Background: a gait trainer's pedal axle sticks out through a slot in a painted steel wall and runs to and fro along it. The gap round the axle is in plain view, beside the patient's foot. This part turns and travels with the axle and covers that gap.

Requirements:
- Axle: 40 mm across where it passes the wall, with a 44 mm shoulder 11 mm before the wall's face on the patient's side.
- Slot: 50 mm wide, following the axle's path.
- Under a heavy patient the axle sinks by up to 2 mm.
- It mustn't rub on the wall, and a chance touch mustn't mark the paint.
- No load beyond its own weight; dry room.
- 120 a year.

A plain ring is enough. Acetal is soft enough not to scratch the paint and turns quickly from bar, which suits 120 a year without a mould.

The 39.9 mm bore is pressed on the 40 mm axle up to the shoulder, so it needs no screw. At 58 mm outside, the ring laps the slot by 4 mm above and below, and still by 2 mm when the axle has sunk. A length of 8 mm leaves 3 mm to the wall. Both outer edges have a 2 mm chamfer, as shoes and straps pass close by.

CAD program (CadQuery, mm):

```python
"""Axle collar."""

import cadquery as cq

AXLE_COLLAR_D = 58
AXLE_COLLAR_L = 8
PEDAL_NECK = 40

bore = PEDAL_NECK - 0.1
outside = AXLE_COLLAR_D
length = AXLE_COLLAR_L
edge = 2

result = (
    cq.Workplane("XY")
    .circle(outside / 2)
    .extrude(length)
    .faces("<Z or >Z")
    .edges()
    .chamfer(edge)
    .cut(cq.Workplane("XY").circle(bore / 2).extrude(length))
)
```
